- Ties the two left-hand posts of a cargo cabin at half height and backs the thin outer skin when someone leans on it.
- Datum: front post's axis at half height; posts are 20 mm square.
- Rear post: axis 440 mm behind and 27 mm further outboard.
- Both posts have 2.8 mm pilot holes at heights 14 and 26, in the faces that look at each other.
- Skin: a level rib at half height, its inner edge 38 mm outboard.
- Cargo liner: from 149 mm behind the datum it reaches to 1.5 mm inboard of it.
- Load: 150 N inward at mid-length; more would tip the robot.
- It sits high up, so mass counts.
- Yearly need: 2,000.

A push on the skin arrives level, at the height of the rib, so the rail lies flat and takes it on edge. A 3 mm strip, 25.5 mm wide, bends by about 0.8 mm over the 420 mm between the posts. The stress is 150 × 420 / 4 / 325 = 48 MPa, easy for 5052-H32, and aluminium keeps the weight down.

Its outer edge runs 37.5 mm outboard of the front post's axis, so the skin's rib meets it after 0.5 mm. The inner edge, at 12 mm, stays well clear of the liner. Toward each end the strip slants in to its post and narrows to 16 mm, where the bending is small.

Both ends are bent up as tabs, each with two 4 mm holes at the posts' pilots. Two screws, one above the other, let the tab hold the rail level as well as in place. Laser and press brake make it without a tool of its own.

The model, in FreeCAD:

```python
"""Left rail. The origin is on the floor under the robot's middle, with the front at -y and the left, seen from the front, at -x; the brief's datum lies at (-170, -222, 690)."""

from math import sqrt

import FreeCAD as App
import Part
from FreeCAD import Vector

PLATE = 3
PROFILE = 20
SILL_Z = 414
LINTEL_Z = 966
MID_Z = (SILL_Z + LINTEL_Z) / 2
FRONT_POST, REAR_POST = (170, -222), (197, 218)
LUG_SCREW_Z = (704, 716)
X = Vector(1, 0, 0)
Y = Vector(0, 1, 0)
Z = Vector(0, 0, 1)


def pad(points, z, depth):
    corners = [Vector(x, y, z) for x, y in points]
    return Part.Face(Part.makePolygon(corners + corners[:1])).extrude(Z * depth)


def holes(d, starts, way, depth):
    return [Part.makeCylinder(d / 2, depth, p, way) for p in starts]


def tab(at, out, width, height, t, reach):
    """A tab bent up at a plate's edge; at lies under its outer face, level with the plate's underside."""
    def point(u, v):
        return at - X * (width / 2) + out * u + Z * v

    def bend(r):
        # both bends share the centre (-2t, 2t)
        m = r / sqrt(2)
        return Part.Arc(point(-2 * t, 2 * t - r), point(-2 * t + m, 2 * t - m), point(-2 * t + r, 2 * t)).toShape()

    def line(p, q):
        return Part.LineSegment(point(*p), point(*q)).toShape()

    # the inner radius is one thickness
    section = Part.Wire([
        line((-reach, 0), (-2 * t, 0)),
        bend(2 * t),
        line((0, 2 * t), (0, height)),
        line((0, height), (-t, height)),
        line((-t, height), (-t, 2 * t)),
        bend(t),
        line((-2 * t, t), (-reach, t)),
        line((-reach, t), (-reach, 0)),
    ])
    return Part.Face(section).extrude(X * width)


def make_right_rail():
    """Ties two posts at half height, and backs the side skin against a push."""
    under, (front, rear) = MID_Z - PLATE / 2, (FRONT_POST[0], REAR_POST[0])
    a, b = FRONT_POST[1] + PROFILE / 2 + 8, REAR_POST[1] - PROFILE / 2 - 8
    rail = pad([(front - 8, a), (front + 8, a), (front + 8, a + 6), (207.5, -170), (207.5, 185), (rear + 8, b - 6), (rear + 8, b), (rear - 8, b), (rear - 8, b - 6),
                (182, 170), (182, -150), (front - 8, -185)], under, PLATE)
    for x, y, end in ((front, a - 8, -1), (rear, b + 8, 1)):
        rail = rail.fuse(tab(Vector(x, y, under), Y * end, 16, LUG_SCREW_Z[1] + 6 - under, PLATE, 9))
        rail = rail.cut(holes(4, [Vector(x, y, z) for z in LUG_SCREW_Z], Y * -end, PLATE))
    return rail.removeSplitter()


result = make_right_rail().mirror(Vector(0, 0, 0), X)
Part.show(result)
```
